- Hub that joins three toes to the ankle of a jumping robot.
- Datum: hub centre, x forward, y up, z sideways. In mm.
- Front toe: 1.5 mm carbon rod through the centre, pointing forward and 1° up. It runs from 11 behind to 63 in front.
- Rear toes: two 1.5 mm rods, starting 3.5 from the centre. They point back, 32° down in side view, and splay 57° out of the side plane.
- Ankle links: two upright plates 1.21 thick, inner faces 3.4 apart. Their round roots, 5.4 across, centre on (−0.6, 3.6), each with a 3.1 hole.
- A 3 × 9 trim weight lies across the hub through those holes. It is shortened to tune the flight.
- A kick puts 17 N on the toes, about 0.3 N m at a toe's root.
- Lands on foam. 5 a year.

The toes leave in three directions, two of them compound angles. Resin printing gives the hub its shape, and one jig guides the drill for all the sockets.

The hub is a smooth body 16.8 mm long, tapering to 3.2 mm at the nose. The front toe's hole runs right through it, so the rod is held over the whole length. Each rear toe sits 10.5 mm deep in a cone that narrows from 4.6 to 3.2 mm, thickest where the bending is greatest.

Two slots, 0.1 mm wider than the links, are open at the top so that the links drop in. The trim weight enters from the far side, passes through both and pins them. Its hole stops 4 mm past the middle.

Under the front toe's hole the wall thins to about 0.4 mm at the hub's tail. That lip may chip in a bad landing.

The model, in CadQuery:

```python
"""Foot. The hub at the origin."""

import math
import cadquery as cq


def polar(length, angle):
    return cq.Vector(length * math.cos(math.radians(angle)), length * math.sin(math.radians(angle)), 0)


LEAD_IN = 0.3  # of bores
EYE_W = 3
END_PLAY = 0.2
FORK = EYE_W / 2 + END_PLAY  # from the middle to the inner face of each ankle link; the shins' eyes, EYE_W wide, turn between the links
BOND = 0.1  # a socket is drilled this much wider than its rod
PRINT_SLIP = 0.1
DRILL_POINT = 118
LINK_T = 1.21  # they are of steel sheet, to be so slim and bear a landing, and they give the foot the mass that checks the pitch in flight
LINK_ROOT_D = 5.4
HUB_ROWS = ((-4.8, 1.2, 5, 6), (-3.6, 1.9, 8.6, 9.4), (-1.2, 2.4, 10.6, 11.4), (1.8, 2, 9.6, 10.6), (4.8, 1.2, 7.2, 7.6),
            (7.6, 0.6, 5.2, 5.2), (10, 0.3, 4, 4), (12, 0.2, 3.2, 3.2))  # x, y, depth, width
TOE_D = 1.5
TOE_ANGLE = 1
TOE_TAIL = 11
HEEL_ANGLE = 212
HEEL_ROOT = 3.5
HEEL_SOCKET = 14
HEEL_RADII = (2.3, 1.6)
HEEL_SPLAY = 57  # the toes are a tripod: the far rear toe lies behind the near one
TRIM_AT, TRIM_D, TRIM_L, TRIM_FLOOR = cq.Vector(-0.6, 3.6, 0), 3, 9, 4  # from the hub; it pins the links in the hub, and is cut to suit the pitch in flight


def heel_way(side):
    return polar(math.cos(math.radians(HEEL_SPLAY)), HEEL_ANGLE) + cq.Vector(0, 0, side * math.sin(math.radians(HEEL_SPLAY)))


THROUGH = 40  # a cut that passes the whole piece
SIDES = (1, -1)  # near and far


def socket(floor, way, rod, depth):
    """The seat of a bonded rod, from its floor along the way to its mouth."""
    r = (rod + BOND) / 2
    seat = (
        cq.Workplane("XZ")
        .polyline([(0, -drill_point(rod + BOND)), (r, 0), (r, depth - LEAD_IN), (r + LEAD_IN, depth), (0, depth)])
        .close()
        .revolve(360, (0, 0, 0), (0, 1, 0))
    )
    return cq.Workplane(obj=seat.val().moved(cq.Plane(origin=floor, normal=way).location))


def drill_point(diameter):
    return diameter / 2 / math.tan(math.radians(DRILL_POINT / 2))


heels = [heel_way(side) for side in SIDES]
rows = [cq.Workplane("YZ", origin=(x, y, 0)).ellipse(depth / 2, width / 2).val() for x, y, depth, width in HUB_ROWS]
foot = cq.Workplane(obj=cq.Solid.makeLoft(rows))
for heel in heels:
    foot = foot.union(cq.Workplane(obj=cq.Solid.makeCone(*HEEL_RADII, HEEL_SOCKET, cq.Vector(0, 0, 0), heel)))
for side in SIDES:  # a slot for each ankle link
    slot_d = LINK_ROOT_D + PRINT_SLIP
    foot = foot.cut(
        cq.Workplane("XY", origin=(TRIM_AT.x, TRIM_AT.y + THROUGH / 2, side * (FORK + LINK_T / 2)))
        .slot2D(THROUGH + slot_d, slot_d, 90)
        .extrude((LINK_T + PRINT_SLIP) / 2, both=True)
    )
toe = polar(1, TOE_ANGLE)
foot = foot.cut(socket(toe * -TOE_TAIL, toe, TOE_D, TOE_TAIL + HUB_ROWS[-1][0]))
for heel in heels:
    foot = foot.cut(socket(heel * HEEL_ROOT, heel, TOE_D, HEEL_SOCKET - HEEL_ROOT))
foot = foot.cut(socket(TRIM_AT + cq.Vector(0, 0, TRIM_FLOOR), cq.Vector(0, 0, -1), TRIM_D, 2 * TRIM_L))

result = foot
```
